This gear turns the horn of a micro servo and the position sensor with it. Heights are from the servo's base, in mm; +X points to the driving gear.
- Driver: 8 teeth, module 0.35, shift +0.25, tip 3.68, 6 away, z = 22 to 26. Reduction 3.25.
- Below: gears up to z = 22.25.
- Sensor shaft, coaxial: 1.4, with a flat leaving 1.1 from z = 23 to its tip at 24.8; the flat faces +X at mid-travel. No play in rotation; no thrust on its tip.
- Cover: room 9.9 across, roof at z = 27; bore 4.96 from z = 26.1 to 28, in a collar 6.6 across.
- Stops: faces 67 degrees either side of +X, z = 26.1 to 27. Travel ±95 degrees.
- Horn: 20-tooth spline, 4.8 over tips, from z = 28.3, 2.9 deep; held by a 2 × 6 screw whose head seats at z = 32.3.
- 0.2 N m jammed, up to 32 N sideways at the horn.
- 300,000 a year.

Wheel, stop, bearing and spline share one axis and one torque, so they are one moulding. At 0.2 N m the teeth carry 44 N, which calls for glass-filled nylon and a 3.6 mm face.

The wheel has 26 teeth and is 9.66 mm over the tips. A 4.9 mm journal runs in the bore with 0.06 mm of play, and a shoulder below it leaves 0.1 mm of end float. The stops fix the lug: 36 degrees wide, centred opposite the driver, over teeth that never mesh. It lies outside the collar and overlaps the stops by 0.75 mm.

The sensor's shaft enters a D-shaped socket. Two small crush ribs press on its flat and take up the play, and 0.3 mm stays free over its tip.

The underside is cored 1.9 mm deep between hub and rim, because a solid wheel would sink as it cools. From the top a 1.6 mm pilot, 5.5 mm deep, lets the horn screw enter by 4.9 mm.

The part in CadQuery (millimetres):

```python
"""Output gear, at mid-travel. Its underside is z = 0 here, which lies 22.3 above the servo's base."""

import math
import cadquery as cq

TOWER_Z = 28
INSIDE_R = 0.3
TOWER_ROOF, GAP = 1, 0.12  # gap from the cover's collar to the lug
LEAD_IN = 0.3
FLOAT = 0.05
SOCKET_PLAY = 0.02
SHAFT_GRIP = 0.012
RIB_BITE = 0.06
PRESSURE_ANGLE, BACKLASH = 20, 0.1  # backlash in modules
WHEEL_OUT = 0.35, 26, -0.1, 9.66, 8.2, 0.2  # module, count, shift, tip_d, root_d, root_r
OUTPUT_Z, FACE_OUT = 22.3, 3.6
WELL_D = 1.1
WELL_DEPTH = 0.3
JOURNAL_D = 4.9
COLLAR_D = 6.6
SHOULDER_D = 5.8
END_FLOAT = 0.1
LUG_R = 4.8
LUG_ANGLE = 36
STOP_GAP = 0.2
STOP_Z = OUTPUT_Z + FACE_OUT + STOP_GAP  # underside of the stops and the journal's collar
OUTPUT_HUB_D, OUTPUT_RIM_D, OUTPUT_CORING, OUTPUT_GATE_R = 3.4, 5.8, 1.9, 3.2
FLAT_RIB_R, SHAFT_SPARE = 0.15, 0.3  # ribs on the shaft's flat, and room over its tip and its shoulder
SPLINE_TEETH = 20
SPLINE_D = 4.8
SPLINE_ROOT = 4.3
SPLINE_L = 2.9
HORN_PILOT, HORN_PILOT_DEPTH = 1.6, 5.5
HORN_Z = 28.3
HORN_SCREW_D = 2
POT_SHAFT_D, POT_SHAFT_TOP, POT_FLAT, POT_FLAT_L = 1.4, 24.8, 1.1, 1.8


def level(z):
    return cq.Workplane("XY", origin=(0, 0, z))


def polar(r, degrees):
    return r * math.cos(math.radians(degrees)), r * math.sin(math.radians(degrees))


def teeth(module, count, shift, tip_d, root_d, root_r):
    """Involute teeth that run into their root circle by tangent fillets; the middle of one tooth lies on +X."""
    pressure, pitch = math.radians(PRESSURE_ANGLE), 360 / count
    base = module * count / 2 * math.cos(pressure)
    root, tip = root_d / 2, tip_d / 2
    thickness = math.pi / 2 + 2 * shift * math.tan(pressure) - BACKLASH / 2
    at_base = thickness / count + math.tan(pressure) - pressure

    def half(r):
        angle = math.acos(min(base / r, 1))
        return math.degrees(at_base - math.tan(angle) + angle)

    # The fillet meets the flank at the radius foot
    centre = root + root_r
    foot = math.hypot(base, math.sqrt(centre**2 - base**2) - root_r)
    toe = half(foot) + math.degrees(math.acos((centre**2 + foot**2 - root_r**2) / (2 * centre * foot)))

    radii = [foot + (tip - foot) * k for k in (0, 0.15, 0.4, 0.7, 1)]
    outline = cq.Workplane("XY").moveTo(*polar(root, -toe))
    for k in range(count):
        middle = k * pitch
        rising = [polar(r, middle - half(r)) for r in radii]
        falling = [polar(r, middle + half(r)) for r in reversed(radii)]
        outline = (
            outline.radiusArc(rising[0], root_r)
            .spline(rising[1:], includeCurrent=True)
            .threePointArc(polar(tip, middle), falling[0])
            .spline(falling[1:], includeCurrent=True)
            .radiusArc(polar(root, middle + toe), root_r)
            .threePointArc(polar(root, middle + pitch / 2), polar(root, middle + pitch - toe))
        )
    return outline.close()


def serration(count, tip_d, root_d):
    corners = ((root_d, -0.4), (tip_d, -0.13), (tip_d, 0.13), (root_d, 0.4))
    return [polar(d / 2, (k + share) * 360 / count) for k in range(count) for d, share in corners]


def sector(r0, r1, start, end):
    middle = (start + end) / 2
    return (
        cq.Workplane("XY")
        .moveTo(*polar(r0, start))
        .threePointArc(polar(r0, middle), polar(r0, end))
        .lineTo(*polar(r1, end))
        .threePointArc(polar(r1, middle), polar(r1, start))
        .close()
    )


def d_section(d, across):
    """The tip of a shaft, with its flat toward +X."""
    return cq.Sketch().circle(d / 2).push([(across, 0)]).rect(d, d, mode="s")


shoulder, spline = STOP_Z - END_FLOAT - OUTPUT_Z, HORN_Z - OUTPUT_Z
gear = teeth(*WHEEL_OUT).extrude(FACE_OUT)

# Shoulder, and the stop lug, which stands on teeth that never come into mesh
gear = gear.union(level(0).circle(SHOULDER_D / 2).extrude(shoulder))
lug = sector(COLLAR_D / 2 + GAP, LUG_R, 180 - LUG_ANGLE / 2, 180 + LUG_ANGLE / 2)
gear = gear.union(lug.extrude(TOWER_Z - TOWER_ROOF - END_FLOAT - FLOAT - OUTPUT_Z))
gear = gear.union(level(shoulder).circle(JOURNAL_D / 2).extrude(spline - 2 * FLOAT - shoulder))
lead_in = cq.Solid.makeCone(
    SPLINE_D / 2 - LEAD_IN + SPLINE_D, SPLINE_D / 2 - LEAD_IN, SPLINE_D, pnt=cq.Vector(0, 0, spline + SPLINE_L - SPLINE_D)
)
gear = gear.union(
    level(spline - 2 * FLOAT)
    .polyline(serration(SPLINE_TEETH, SPLINE_D, SPLINE_ROOT))
    .close()
    .extrude(SPLINE_L + 2 * FLOAT)
    .intersect(cq.Workplane(obj=lead_in))
)

# Cored underside and the gate's well
coring = (
    level(0)
    .circle(OUTPUT_RIM_D / 2)
    .circle(OUTPUT_HUB_D / 2)
    .extrude(OUTPUT_CORING)
    .faces(">Z")
    .edges()
    .fillet(INSIDE_R)
)
well = cq.Solid.makeCone(WELL_D / 2, WELL_D / 2 - FLOAT, WELL_DEPTH, pnt=cq.Vector(OUTPUT_GATE_R, 0, 0))
gear = gear.cut(coring).cut(cq.Workplane(obj=well))

# Ribbed socket, in which the potentiometer's shaft never bottoms, and pilot for the horn screw
flat = POT_SHAFT_TOP - POT_FLAT_L + SHAFT_SPARE - OUTPUT_Z
gear = gear.copyWorkplane(cq.Workplane("YX")).cskHole(POT_SHAFT_D - SHAFT_GRIP, POT_SHAFT_D + LEAD_IN, 90, flat)
socket = (
    d_section(POT_SHAFT_D - SHAFT_GRIP, POT_FLAT + SOCKET_PLAY)
    .push([(POT_FLAT - POT_SHAFT_D / 2 - RIB_BITE + FLAT_RIB_R, side * POT_SHAFT_D / 4) for side in (-1, 1)])
    .circle(FLAT_RIB_R, mode="s")
)
gear = gear.cut(level(flat).placeSketch(socket).extrude(POT_FLAT_L))
shaft_lead_in = cq.Solid.makeCone(POT_SHAFT_D / 2 - FLOAT, FLAT_RIB_R, LEAD_IN, pnt=cq.Vector(0, 0, flat))
gear = gear.cut(cq.Workplane(obj=shaft_lead_in))
gear = gear.copyWorkplane(level(spline + SPLINE_L)).cskHole(
    HORN_PILOT, HORN_SCREW_D + 2 * FLOAT, 60, HORN_PILOT_DEPTH
)

result = gear
```
